- The top bar of a hoop over a driverless truck. It carries a navigation laser, about 6 kg with its mount, plus two lamps and two antennas.
- Datum: the truck's middle, and heights from the floor.
- Two posts of box tube, 50 x 80, lean inward by 7°. Their centre lines meet the bar's at x ±366, height 2,445, with the 80 mm side along the truck.
- A 76 mm laser post stands on the middle, with a cable inside.
- Lamps at x ±193: M20 stems 14 long from above, locked by nuts 26 across flats.
- Antennas at x ±112: M16 studs 62 long, with the cable leaving at their lower end.
- All cables arrive through the posts. Indoor air; 150 a year.

The cables come up inside the posts, so the bar is the same hollow section: S235 box tube, 50 high, 80 deep and 3 mm thick, sawn and drilled. Strength is no issue, as 60 N in the middle bends it by about 0.01 mm.

The corner between bar and post is 97° on the inside, so the tube turns by 83° there and each end is cut 41.5° from square. Both sections then meet edge to edge for the weld.

Lamp nuts must be tightened inside the tube. Under each 20.5 mm lamp hole the lower wall has a 40 mm hole, wide enough for a socket on a 26 mm nut. The antenna cables leave by the same holes. The antennas' 16.5 mm holes go through both walls, so those nuts sit outside, underneath. A 22 mm hole in the top passes the laser's cable into its post.

CAD program (CadQuery, mm):

```python
"""Hoop beam."""

import math
import cadquery as cq


def tan(degrees):
    return math.tan(math.radians(degrees))


def sin(degrees):
    return math.sin(math.radians(degrees))


def cos(degrees):
    return math.cos(math.radians(degrees))


HALF = 430
HEIGHT = 1900
HOOP_X = 396
HOOP_TOP = 2470
TUBE_W, TUBE_DEPTH, TUBE_WALL, TUBE_R = 50, 80, 3, 6
HOOP_STRAIGHT, HOOP_R, HOOP_LEAN = 150, 2500, 7
BEAM_Z = HOOP_TOP - TUBE_W / 2
ARC_END_X, ARC_END_Z = HOOP_X - HOOP_R * (1 - cos(HOOP_LEAN)), HEIGHT + HOOP_STRAIGHT + HOOP_R * sin(HOOP_LEAN)
BEAM_HALF = ARC_END_X - (BEAM_Z - ARC_END_Z) * tan(HOOP_LEAN)
MITRE = (90 - HOOP_LEAN) / 2
LIGHT_X = 193
ANTENNA_X = 112
BEAM_WAY_D = 40
CABLE_WAY_D = 22


def both_sides(x):
    return [(x, 0), (-x, 0)]


def bar(width, depth, r):
    return cq.Workplane("XY", origin=(0, 0, BEAM_Z)).box(2 * HALF, depth, width).edges("|X").fillet(r)


def tube():
    bore = bar(TUBE_W - 2 * TUBE_WALL, TUBE_DEPTH - 2 * TUBE_WALL, TUBE_R - TUBE_WALL)
    return bar(TUBE_W, TUBE_DEPTH, TUBE_R).cut(bore)


def mitred_block():
    reach = TUBE_W * tan(MITRE)
    return (
        cq.Workplane("XZ", origin=(0, 0, BEAM_Z))
        .polyline([
            (-BEAM_HALF + reach, -TUBE_W),
            (BEAM_HALF - reach, -TUBE_W),
            (BEAM_HALF + reach, TUBE_W),
            (-BEAM_HALF - reach, TUBE_W),
        ])
        .close()
        .extrude(TUBE_DEPTH, both=True)
    )


top = cq.Workplane("XY", origin=(0, 0, HOOP_TOP))
underside = cq.Workplane("XY", origin=(0, 0, HOOP_TOP - TUBE_W))

result = (
    tube()
    .intersect(mitred_block())
    .copyWorkplane(top)
    .pushPoints(both_sides(ANTENNA_X)).circle(16.5 / 2).cutBlind(-TUBE_W)
    .copyWorkplane(top)
    .pushPoints(both_sides(LIGHT_X)).circle(20.5 / 2).cutBlind(-2 * TUBE_WALL)
    # cable ways
    .copyWorkplane(top)
    .pushPoints([(0, 0)]).circle(CABLE_WAY_D / 2).cutBlind(-2 * TUBE_WALL)
    .copyWorkplane(underside)
    .pushPoints(both_sides(LIGHT_X)).circle(BEAM_WAY_D / 2).cutBlind(2 * TUBE_WALL)
)
```
